An encoder's glass disc, 33 mm across, 1 mm thick and with a 13 mm bore, has to be carried on the rear end of a motor shaft. Take the rear face of the bearing's inner ring, 17.1 mm across, as zero. The shaft's stub is 5.99 mm in diameter, ends at 10.5 mm and is tapped M3 for a screw with a 9 mm washer. The disc's marked face must lie at 8.2 mm, because the sensor ends at 7.7 mm and reads at a gap of 0.3 to 0.7 mm; nothing can be adjusted afterwards. Holes of 18.5 mm surround the way to the disc. The lines lie at 15.7 mm radius, and one count is 0.036 degrees. Speed reaches 4500 rpm, and 20,000 are wanted each year.

Two errors matter: height, which changes the reading gap, and runout, which shifts the count. At 15.7 mm radius one count is 0.01 mm. A turned part keeps both small, since bore and disc seat are cut in one holding and the length is then faced from that seat. Free-cutting steel suits the lathe.

The screw clamps the hub straight onto the bearing's inner ring, so its 8.2 mm length alone sets the disc's height. It is held to 0.03 mm. The hub ends at 11 mm, 0.5 mm past the stub, so the washer bears on the hub and not on the shaft.

The body is 16.5 mm across. That keeps it on the inner ring and leaves 1 mm to the holes round it. The disc rests on a shoulder and is bonded there. The boss inside it is 12.8 mm, which leaves 0.1 mm all round to centre the disc under a microscope before the glue sets. That centres it on the hub's bore, not on the shaft: bored 6 H7, the hub has 0.01 to 0.022 mm of play on the stub, so the disc can still run up to 0.011 mm off centre, which shifts the reading by about one count each way in a turn. The hub is blackened.

The part in build123d (millimetres):

```python
"""Disc hub. Its screw draws it against the rear bearing's inner ring, so that its length alone sets the disc's height.

z runs rearward from the motor's mounting face; the brief's zero, the inner ring's rear face, is at SEAT_FLOOR, z = 93.5."""

from build123d import *

EDGE = 0.3  # lead-in chamfers
STUB_D = 6
SHAFT_END = 104
REAR_BEARING = (12, 28, 8)
REAR_BEARING_Z = 85.5
SEAT_FLOOR = REAR_BEARING_Z + REAR_BEARING[2]
PLATFORM_Z = 94.5
BASE_T = 5
BASE_Z1 = PLATFORM_Z + BASE_T
SENSOR_T = 0.8
CHIP_T = 0.9
OPTICAL_GAP = 0.5
CHIP_Z = BASE_Z1 + SENSOR_T
DISC_BORE = 13
DISC_Z = CHIP_Z + CHIP_T + OPTICAL_GAP
HUB_D = 16.5
HUB_END = SHAFT_END + 0.5


def section(points, rounded=(), radius=0):
    """A half section for a revolve about z, from (radius, z) points; those numbered in rounded get a fillet."""
    with BuildSketch(Plane.XZ) as sketch:
        Polygon(*points, align=None)
        if rounded:
            fillet([sketch.vertices().sort_by_distance(points[k])[0] for k in rounded], radius)
    return sketch.sketch


bore, boss = STUB_D / 2, DISC_BORE / 2 - 0.1  # the disc has play, to be centred under a microscope
with BuildPart() as hub:
    revolve(section([(bore + EDGE, SEAT_FLOOR), (HUB_D / 2, SEAT_FLOOR), (HUB_D / 2, DISC_Z), (boss, DISC_Z), (boss, HUB_END - EDGE), (boss - EDGE, HUB_END),
                     (bore, HUB_END), (bore, SEAT_FLOOR + EDGE)]))

result = hub.part
```
